- Carries the rear sensors and controls of an autonomous loader, on a rack behind its tailgate.
- Datum: the tailgate's outer face and the machine's middle. The rack's 40 mm square cross rail is centred 240 mm behind the gate. Two 40 mm stays run to it at 330 mm left and right. All their tops are level.
- On top: a lidar 115 mm across on one central M6 screw, looking rearward; a stop button box 68 x 68; a lamp bar 220 x 24; a key station 110 x 68; a horn 70 x 70.
- Below: three camera computers 95 x 70, and three camera brackets 70 mm wide that are welded on.
- Stop button box, lamp bar, key station, horn and computers each have two M4 threads in the base, midway across and evenly about the middle: 40 mm apart on the stop button box and the horn, 160 on the lamp bar, 80 on the key station, 60 on each computer.
- Cables come up from below through a 40 mm grommet for 4 mm sheet.
- Someone may hit the stop button with 200 N. Rain, brush, vibration.
- Ten a year.

The rail and stays already form a frame on three sides, so a flat sheet on top is enough. I use 4 mm S235: it suits the grommet and takes the welds of the camera brackets. Laser cutting puts every screw hole in its place at once.

The sheet is 676 mm wide and lies 28 mm onto each stay. It runs from 25 mm behind the gate to 248 mm, which leaves 12 mm of the rail's top bare for the weld.

The lidar stands in the middle, 135 mm behind the gate, with nothing straight behind it. The taller units go to the sides and the low lamp bar to the rear left, where it shades only part of the view. The computers hang underneath, sheltered by the sheet. The cable hole is 90 mm to the right of the lidar. All corners have a 10 mm radius.

The model, in build123d:

```python
"""Shelf.

x points to the machine's left from its middle, y to its rear, z up. The tailgate's outer face lies at y = 1325 (GATE_BACK), and the sheet's underside at z = 0.
"""

import math
from build123d import *

PLATE = 10
CLEAR = {3: 3.4, 4: 4.5, 5: 5.5, 6: 6.6, 8: 9, 10: 11, 12: 13.5, 16: 17.5}
REAR_Y = 1235
GATE_DEEP = 80
GATE_Y = REAR_Y + PLATE
GATE_BACK = GATE_Y + GATE_DEEP
RACK_Y = 1565
CABLE_HOLE = 40
SHELF_T = 4
SHELF_X = 290
UNITS = {"Depth camera": (90, 25, 25, 45, 1), "Camera computer": (95, 70, 32, 60, 4), "Status lamps": (220, 24, 20, 160, 1), "Stop button box": (68, 68, 54, 40, 1),
         "Loader controller": (220, 150, 45, 180, 16), "Safety relay": (130, 90, 45, 100, 12), "Radio stop": (120, 85, 40, 80, 3), "Fuse box": (180, 110, 55, 140, 8),
         "Battery separator": (130, 80, 45, 100, 4), "Touchscreen": (230, 30, 170, 100, 1), "Projector": (110, 100, 40, 60, 1), "Computer": (205, 180, 84, 150, 8),
         "FPGA unit": (130, 95, 36, 90, 5), "Network switch": (100, 70, 28, 60, 9), "Router": (100, 70, 30, 60, 4), "Navigation unit": (90, 65, 30, 60, 1),
         "Transponder": (60, 45, 20, 36, 1), "Converter": (110, 70, 38, 80, 2), "Fuse block": (110, 60, 32, 80, 8),
         "Engine relay box": (130, 70, 45, 90, 10), "Start panel": (110, 68, 45, 80, 2), "Mode station": (110, 68, 54, 80, 2), "Warning horn": (70, 70, 45, 40, 1)}


def polar(centre, radius, angle):
    return centre[0] + radius * math.cos(math.radians(angle)), centre[1] + radius * math.sin(math.radians(angle))


def mirrored(points):
    """A half outline, closed by its mirror image."""
    return [*points, *[(-p[0], *p[1:]) for p in reversed(points) if p[0]]]


def circle_of(count, diameter, start=0, centre=(0, 0)):
    return [polar(centre, diameter / 2, start + 360 * k / count) for k in range(count)]


def outline(points):
    """A face through the corners; a third number rounds its corner."""
    corners = []
    for before, here, after in zip([points[-1], *points], points, [*points[1:], points[0]]):
        p = Vector(here[:2])
        if len(here) > 2 and here[2]:
            a, b = (Vector(before[:2]) - p).normalized(), (Vector(after[:2]) - p).normalized()
            half = math.acos(a.dot(b)) / 2
            reach = here[2] / math.tan(half)
            corners.append((p + a * reach, p + (a + b).normalized() * (here[2] / math.sin(half) - here[2]), p + b * reach))
        else:
            corners.append((p,))
    edges = []
    for corner, following in zip(corners, [*corners[1:], corners[0]]):
        if len(corner) == 3:
            edges.append(Edge.make_three_point_arc(*corner))
        if (following[0] - corner[-1]).length > 1e-6:
            edges.append(Edge.make_line(corner[-1], following[0]))
    return Face(Wire(edges))


def holes(diameter, *points):
    with Locations(*points):
        Circle(diameter / 2, mode=Mode.SUBTRACT)


def bores(plane, diameter, depth, *points):
    """Holes that go depth to both sides of the plane."""
    with Locations(plane):
        with Locations(*points):
            Cylinder(diameter / 2, 2 * depth, mode=Mode.SUBTRACT)


def unit_screw(name):
    return 3 if name == "Depth camera" else 4


def unit_holes(plane, thickness, units):
    """The screw holes for (name, x, y, turn) units on a plate."""
    for name, x, y, turn in units:
        bores(plane, CLEAR[unit_screw(name)], thickness, *circle_of(2, UNITS[name][3], turn, (x, y)))


SHELF_LIDAR = (0, RACK_Y - 105)
SHELF_PORT = (-90, SHELF_LIDAR[1])
ON_SHELF = [("Stop button box", -215, RACK_Y - 75, 180), ("Status lamps", 170, RACK_Y - 34, 180), ("Mode station", -255, GATE_BACK + 62, 0), ("Warning horn", 255, GATE_BACK + 62, 90)]
UNDER_SHELF = [("Camera computer", x, GATE_BACK + 70, 0) for x in (-140, 0, 140)]

with BuildPart() as shelf:
    with BuildSketch():
        add(outline([(*p, 10) for p in mirrored([(SHELF_X + 48, GATE_BACK + 25), (SHELF_X + 48, RACK_Y + 8)])]))
        holes(CLEAR[6], SHELF_LIDAR)
        holes(CABLE_HOLE, SHELF_PORT)
    extrude(amount=SHELF_T)
    unit_holes(Plane.XY, SHELF_T, ON_SHELF + UNDER_SHELF)

result = shelf.part
```
